- Holds two spray nozzles below a drone's arm, on the end of a vertical tube.
- Datum: the tube's axis and its lower end; x runs outward along the arm.
- Tube: 22 mm outside. An M4 bolt crosses it horizontally, square to the arm, 29 mm above its end. It screws into a valve whose flat face is 14.3 mm from the axis.
- Nozzles: upright, at x = -178 and x = +100 mm. Each has a 25 mm flange that must sit 13 mm above the tube's end. Below it is a hexagonal neck, 18 mm across flats and 3 mm long, then a thread for a 22 mm nut.
- To aim the spray fan, two of the hexagon's corners must lie on the x line.
- Load: each nozzle set weighs about 30 g with liquid, or 2.4 N in an 8 g landing.
- Environment: constant pesticide wetting, sun, hose rinsing.
- Output: 45,000 a year.

The forces are only a few newtons, so stiffness, low mass and chemical wetting decide the design. Glass-filled nylon moulds socket, beam and nozzle seats in one piece.

The beam is a channel about 16 mm wide and 25 mm high, with 2 mm sides and a 2.6 mm roof. It opens downward, so it drains and releases from the mould. Toward each end it drops to a flat eye, 28 mm across and 4 mm thick. That is thicker than the nozzle's 3 mm neck, so the nut clamps the eye and not the neck's shoulder.

Each eye has an 18.2 mm hexagonal hole with corners on the bar's line, which keys the spray fan. The socket is 29 mm outside, which brings it up to the valve's face, and takes the tube 39 mm deep onto a 3 mm floor. Its 4.2 mm cross hole is drilled after moulding.

CAD program (CadQuery, mm):

```python
"""Nozzle bar. Origin on the tube's axis at the bar's lower edge, 3 mm below the tube's end."""

import math
import cadquery as cq

DRAFT = 1.0
LEAST_DRAFT = 0.6
BOND = 0.1
DROP_D = 22
BAR_H = 25
BAR_W = 17
BAR_WALL = 2
BAR_CORNER = 1.2
BAR_FLOOR = 3
HUB_D, HUB_H, HUB_BOLT = 29, 42, 32
NOZZLES = (-178, 100)
EYE_Z, EYE_T = 12, 4
CRANK = 42  # the drafted blocks of beam and channel start this far below the bar's lower edge, and are trimmed to it
NOZZLE_FLATS = 18


def cos(a):
    return math.cos(math.radians(a))


def tan(a):
    return math.tan(math.radians(a))


def post(at, d, h, draft):
    """A round boss or pin that is d across at its start and narrows by its draft."""
    return cq.Solid.makeCone(d / 2, d / 2 - h * tan(draft), h, cq.Vector(*at))


def pad(width, depth, at, h, draft):
    """A block that has its size at `at` and narrows by its draft over h."""
    less = 2 * h * tan(draft)
    return (
        cq.Workplane("XY", origin=at)
        .rect(width, depth)
        .workplane(offset=h)
        .rect(width - less, depth - less)
        .loft(ruled=True)
    )


def hexagon(flats, at, h, draft):
    """A six-sided prism along z with two corners on x; it narrows by its draft over h."""
    return (
        cq.Workplane("XY", origin=at)
        .polygon(6, flats / cos(30))
        .workplane(offset=h)
        .polygon(6, (flats - 2 * h * tan(draft)) / cos(30))
        .loft(ruled=True)
    )


def below(line, lift=0.0):
    """All that lies under a line of (x, z), right through in y."""
    line = [(x, z + lift) for x, z in line]
    return (
        cq.Workplane("XZ")
        .polyline([*line, (line[-1][0], -200), (line[0][0], -200)])
        .close()
        .extrude(500, both=True)
    )


def bar_line(top, end):
    """(x, z) along the bar: `top` high at the hub and along the arms, `end` high at the eyes."""
    inner, outer = NOZZLES
    return [(inner - 60, end), (inner + 18, end), (inner + 34, top),
            (outer - 34, top), (outer - 18, end), (outer + 60, end)]


def channel_corner(edge):
    """The channel's edges along its roof and around the hub."""
    c = edge.Center()
    along_roof = abs(c.y) > 1 and c.z > 0
    return c.z > 1 - CRANK and (along_roof or abs(c.x) < HUB_D / 2)


inner, outer = NOZZLES
middle = (inner + outer) / 2
roof = bar_line(BAR_H, EYE_Z + EYE_T)

# beam with its two eyes
piece = pad(outer - inner, BAR_W + 1, (middle, 0, -CRANK), 80, DRAFT)
for x in NOZZLES:
    piece = piece.union(post((x, 0, EYE_Z), 28, EYE_T, DRAFT))
piece = piece.intersect(below(roof))

# hub, rounded where it meets the beam
piece = piece.union(post((0, 0, 0), HUB_D, HUB_H, LEAST_DRAFT))
piece = piece.edges(
    cq.selectors.BoxSelector((-HUB_D / 2, -HUB_D / 2, 1), (HUB_D / 2, HUB_D / 2, BAR_H + 1))
).fillet(BAR_CORNER)

# channel on both sides of the hub
channel = (
    pad(outer - inner - 40, BAR_W + 1 - 2 * BAR_WALL, (middle, 0, -CRANK), 80, DRAFT)
    .intersect(below(roof, -2.6))
    .cut(post((0, 0, -CRANK), HUB_D - 2.4 - 2 * CRANK * tan(DRAFT), HUB_H + CRANK, -DRAFT))
)
channel = channel.edges().filter(channel_corner).fillet(BAR_CORNER)
piece = piece.cut(channel)

# socket for the tube, and the bar's underside
piece = piece.cut(post((0, 0, BAR_FLOOR), DROP_D + BOND, HUB_H, -0.5))
piece = piece.cut(below(bar_line(0, EYE_Z)))

for x in NOZZLES:
    piece = piece.cut(hexagon(NOZZLE_FLATS + 0.2, (x, 0, EYE_Z), EYE_T, -DRAFT))

# cross bolt through the hub
piece = piece.cut(
    cq.Workplane("XZ", origin=(0, 0, HUB_BOLT)).circle(4.2 / 2).extrude(HUB_D, both=True)
)

result = piece
```
